- Closes the neck of a 10 L reagent bottle, and is eased by hand to let air in whenever liquid is drawn.
- Seat, measured from the bottle's rim: 60 mm across at the rim, tapering 1:10 on the diameter to 55.4 mm at 46 mm down, ground and lightly greased.
- The bottle's lip is 76 mm across. Fingers must get a hold above it.
- The shelf above leaves 60 mm over the rim.
- A stuck taper may need 1,000 N mm to twist free, with wet fingers.
- Vapour of water, ethanol or dilute bleach; steam at 121 °C.
- It should add little to a bottle that is already heavy.
- The maker's blow moulds form only round shapes. 2,000 a year.

A ground seat that goes through steam with its bottle should expand with it, so the stopper is borosilicate 3.3. It is blown in a split mould, which opens sideways and so frees the waist under the head. The cone is ground after annealing.

The head is 84 mm across flats and overhangs the 76 mm lip by 4 mm a side. The 56 mm waist leaves roughly 9 mm between head and lip for fingertips. Because the mould is round, the eight flats are paddled while the glass is hot. They give wet fingers a hold: 1,000 N mm needs a pair of forces of only 12 N across 84 mm.

The inside is hollow and open below, which saves about π × 23.5² × 58 mm³ of glass, or 0.22 kg. It widens slightly toward its mouth. The flat top ends 17 mm above the rim, and the stopper can stand on it with the ground cone off the bench.

CAD program (build123d, mm):

```python
"""Stopper."""

from build123d import *

TAPER = 0.1  # ISO 383: 1 in 10 on the diameter; the stopper's cone sits home in its socket
NECK_D, NECK_L = 60, 46  # NS 60/46 socket and stopper
HEAD_AF = 84
HEAD_R = 46
HEAD_EDGE = 1.2
WAIST_R, HEAD_UNDER, HEAD_TOP, HEAD_RIM = 28, 7, 17, 6
HOLLOW_R, STOPPER_WALL = 24, 5  # semi-hollow, open below


def taper_r(d, z):
    """Radius of a ground cone or socket at z from where it measures d; it widens with z."""
    return (d + TAPER * z) / 2


def turned(profile, axis=Axis.Z):
    """A half section through (r, z) or (r, z, corner radius), revolved about the axis that z runs along."""
    with BuildPart() as solid:
        with BuildSketch(Plane(axis.position, x_dir=(0, 1, 0), z_dir=Vector(0, 1, 0).cross(axis.direction))) as section:
            Polygon(*[point[:2] for point in profile], align=None)
            for r, z, radius in (point for point in profile if len(point) == 3):
                fillet(section.vertices().sort_by_distance((r, z, 0))[0], radius)
        revolve(axis=axis)
    return solid.part


def stopper_profiles(stock=0):
    """Outside, before the head's flats, and hollow of the stopper."""
    top, tip, roof = NECK_D / 2 + stock, -NECK_L, HEAD_TOP - STOPPER_WALL
    outer = [(0, tip), (taper_r(NECK_D, tip) + stock, tip, 1), (top, 0), (WAIST_R, top - WAIST_R, 2),
             (WAIST_R, HEAD_UNDER, 3), (HEAD_R, HEAD_TOP - HEAD_RIM), (HEAD_R, HEAD_TOP), (0, HEAD_TOP)]
    hollow = [(0, tip - 1), (HOLLOW_R + 1.5, tip - 1), (HOLLOW_R, tip + 0.5, 2), (WAIST_R - STOPPER_WALL, roof, 4), (0, roof)]
    return outer, hollow


outer, hollow = stopper_profiles()
with BuildPart() as stopper:
    add(turned(outer))
    with BuildSketch(Plane.XY.offset(HEAD_TOP)) as head:
        RegularPolygon(HEAD_AF / 2, 8, major_radius=False)
        fillet(head.vertices(), 3)
    extrude(amount=-HEAD_TOP - NECK_L, mode=Mode.INTERSECT)
    rim = stopper.edges().filter_by_position(Axis.Z, HEAD_TOP - HEAD_RIM - 2, HEAD_TOP)
    fillet(rim.filter_by(Axis.Z, reverse=True), HEAD_EDGE)
    add(turned(hollow), mode=Mode.SUBTRACT)

result = stopper.part
```
